- What it does: puts a bright row of beads on the front of a toy spider's left front thigh. The colour may not rub off, and a child presses the piece in by hand, for good.
- Datum: the leg's pivot, with u outward, w up and z forward along the pivot.
- The thigh has a web 1.5 mm thick along z. Its middle plane leans forward: z = 0.644 (u − 8.5).
- The window in the web has five holes centred at (u, w) = (20.1, 9.8), (23.8, 16.8), (27.0, 25.0), (29.5, 33.3), (30.6, 39.8).
- The holes are 3.4, 4.6, 5.4, 4.6 and 3.4 mm high, and 0.9 times as wide. A slot about 1.55 mm wide joins them.
- Rims stand 3.75 mm above the web, front and back. Nothing should stand above them. Between them, at the web, there is room from u = 17.0, 19.5, 22.4, 25.3 and 27.6 to u = 24.1, 28.0, 30.9, 32.5 and 32.7 at the heights of the five holes, and up to w = 42.6.
- The leg beats about three times a second and gets dropped.
- Yearly need: 60,000.

Solid colour and a hand press fit point to orange ABS, moulded. The web leans but its window runs along the pivot, so every wall of the inlay runs that way too. The piece slides straight in, and its mould opens in the same direction.

Five beads on a bar fill the window with 0.04 mm of interference a side. The real grip comes from six small ribs, two on each of the three middle beads, which overlap the window's edge by about 0.2 mm. They crush as the piece goes in and take up the scatter of both mouldings, so thumb force stays moderate.

A flange behind the web, 1.35 mm thick inside an edge of 1.8 mm, sets the depth and stops the inlay from coming out forwards. Its curved outer edge has a radius of 48 mm in the flat outline, so it follows the foot of the rim and clears it by at least 0.3 mm, about as the other sides do. A radius of 42 mm would touch the rim near w = 23.5, which leaves nothing for the scatter of the mouldings, so the inlay could jam before it seats. The beads end 0.3 mm below the rim, which takes the knocks.

The three larger beads are cored from behind to avoid sink marks on their faces.

CAD program (build123d, mm):

```python
"""Left thigh inlay 1."""

import math
from functools import cache
from build123d import *

DRAFT = 1
GRIP = 0.04
CRUSH, RIB_D, RIB_LEAD, RIB_ANGLES = 0.2, 0.8, 0.6, (-20, 160)  # crush ribs
LEGS = [(23, 0.58, 0.9), (10, 0.14, 1), (-3, -0.15, 1), (-16, -0.57, 0.95)]  # x of the root, rake, reach
LEG_THICK = 9
WEB = 1.5
RAKE_FROM = 8.5
BEADS = [(21.4, 9.8, 1.7), (25.5, 16.8, 2.3), (29.1, 25, 2.7), (31.8, 33.3, 2.3), (33.1, 39.8, 1.7)]
BAR = 1.7
THIGH_FLANGE = [(17.2, 6.5, 1.8), (22.6, 6.5, 2), (35.1, 21.5, 48), (35.1, 42.3, 2.2), (31, 42.3, 2.2)]  # the long curve follows the foot of the thigh's rim, 0.3 clear


def slope(degrees):
    return math.tan(math.radians(degrees))


def closed(arcs):
    """A face from arcs (start, middle, end), or sharp corners, joined by straight lines."""
    edges = []
    for this, following in zip(arcs, arcs[1:] + arcs[:1]):
        if len(this) == 3:
            edges.append(Edge.make_three_point_arc(*this))
        edges.append(Edge.make_line(this[-1], following[0]))
    return Face(Wire(edges))


def rounded(corners, inset=0):
    """A polygon with rounded corners, moved inward by inset."""
    points, arcs = [Vector(x, y) for x, y, _ in corners], []
    for k, (_, _, r) in enumerate(corners):
        into, out = (points[k] - points[k - 1]).normalized(), (points[(k + 1) % len(points)] - points[k]).normalized()
        turn = math.atan2(into.cross(out).Z, into.dot(out))
        inward = Vector(0, 0, 1).cross(into + out).normalized()
        corner = points[k] + inward * (inset / math.cos(turn / 2))
        if not r:
            arcs.append([corner])
            continue
        r = max(r - inset * math.copysign(1, turn), 0.2)
        reach, rise = r * abs(math.tan(turn / 2)), r / math.cos(turn / 2) - r
        arcs.append([corner - into * reach, corner + inward * math.copysign(rise, turn), corner + out * reach])
    return closed(arcs)


def belt(circles, inset=0):
    """The outline of a belt round circles; a negative radius presses it in from outside."""
    circles = [(Vector(x, y), r - inset) for x, y, r in circles]
    if len(circles) == 1:
        return Face(Wire.make_circle(circles[0][1], Plane(circles[0][0])))
    normals = [math.atan2((b - a).Y, (b - a).X) - math.acos((r - s) / (b - a).length) for (a, r), (b, s) in zip(circles, circles[1:] + circles[:1])]
    arcs = []
    for k, (centre, r) in enumerate(circles):
        sweep = (normals[k] - normals[k - 1]) % math.copysign(math.tau, r)
        arcs.append([centre + Vector(math.cos(a), math.sin(a)) * r for a in (normals[k - 1] + sweep * t for t in (0, 0.5, 1))])
    return closed(arcs)


def drafted(outline, sizes, z0, z1, inset=0, draft=DRAFT, plane=Plane.XY):
    """A prism of that outline at z0, narrowing toward z1 by its draft."""
    ends = [(z0, inset), (z1, inset + abs(z1 - z0) * slope(draft))]
    return Solid.make_loft([plane.offset(z) * outline(sizes, i).outer_wire() for z, i in ends], ruled=True)


def pad(outline, sizes, z0, z1, inset=0, draft=DRAFT, plane=Plane.XY, mode=Mode.ADD):
    add(drafted(outline, sizes, z0, z1, inset, draft, plane), mode=mode)


def pocket(outline, sizes, z0, z1, inset=0, draft=DRAFT, plane=Plane.XY):
    pad(outline, sizes, z0, z1, inset, draft, plane, Mode.SUBTRACT)


def boss(x, y, d, z0, z1, draft=0, plane=Plane.XY, mode=Mode.ADD):
    """A round feature of diameter d at z0, narrowing toward z1."""
    at = Plane(plane.from_local_coords((x, y, z0)), plane.x_dir, plane.z_dir * math.copysign(1, z1 - z0))
    high = abs(z1 - z0)
    add(Solid.make_cone(d / 2, d / 2 - high * slope(draft), high, at) if draft else Solid.make_cylinder(d / 2, high, at), mode=mode)


def bore(x, y, d, z0, z1, draft=0, plane=Plane.XY):
    boss(x, y, d, z0, z1, draft, plane, Mode.SUBTRACT)


def raked(shape, k):
    """A flat leg part raked fore or aft; its walls stay along the pivot, the way the mould opens."""
    _, rake, reach = LEGS[k]
    return shape.transform_geometry(Matrix([[reach, 0, 0, RAKE_FROM * (1 - reach)], [0, 1, 0, 0], [rake, 0, 1, -rake * RAKE_FROM], [0, 0, 0, 1]])).fix()


def beads(grow=0):
    """The outline of the five beads on their bar."""
    with BuildSketch() as sketch:
        for u, w, r in BEADS:
            with Locations((u, w)):
                Circle(r + grow)
        for a, b in zip(BEADS, BEADS[1:]):
            add(belt([(*a[:2], BAR / 2 + grow), (*b[:2], BAR / 2 + grow)]))
    return sketch.sketch


def crush_rib(at, z0=-WEB / 2, z1=WEB / 2):
    """A rib along a press fit, with a lead-in beyond z1; it yields, and so takes up the scatter of both parts"""
    boss(at.X, at.Y, RIB_D, z0, z1)
    boss(at.X, at.Y, RIB_D, z1, z1 + math.copysign(RIB_LEAD, z1 - z0), 25)


@cache
def thigh_inlay():
    """Five beads on a bar, pressed through the thigh from behind up to their flange."""
    with BuildPart() as part:
        pad(rounded, THIGH_FLANGE, -WEB / 2, -WEB / 2 - 1.8)
        pocket(rounded, THIGH_FLANGE, -WEB / 2 - 1.8, -WEB / 2 - 1.35, 0.8, 20)
        extrude(beads(GRIP), WEB / 2, both=True)
        for a, b in zip(BEADS, BEADS[1:]):
            pad(belt, [(*a[:2], BAR / 2), (*b[:2], BAR / 2)], WEB / 2, LEG_THICK / 2 - 1.1, -GRIP)
        for u, w, r in BEADS:
            boss(u, w, 2 * (r + GRIP), WEB / 2, LEG_THICK / 2 - 0.3, 2)
        for u, w, r in BEADS[1:-1]:
            bore(u, w, 2 * r - 2.2, -WEB / 2 - 1.8, LEG_THICK / 2 - 1.7, DRAFT)
            for angle in RIB_ANGLES:
                crush_rib(Vector(u, w) + polar(r + CRUSH - RIB_D / 2, angle))
    return part.part


@cache
def make_thigh_inlay(k, side=1):
    return raked(thigh_inlay(), k) if side > 0 else right_hand(make_thigh_inlay(k))


def right_hand(left):
    """The mirrored piece for the right side."""
    with BuildPart() as part:
        add(left)
        mirror(about=Plane.YZ, mode=Mode.REPLACE)
    return part.part


def polar(r, degrees):
    return Vector(r * math.cos(math.radians(degrees)), r * math.sin(math.radians(degrees)))


result = make_thigh_inlay(0, 1)
```
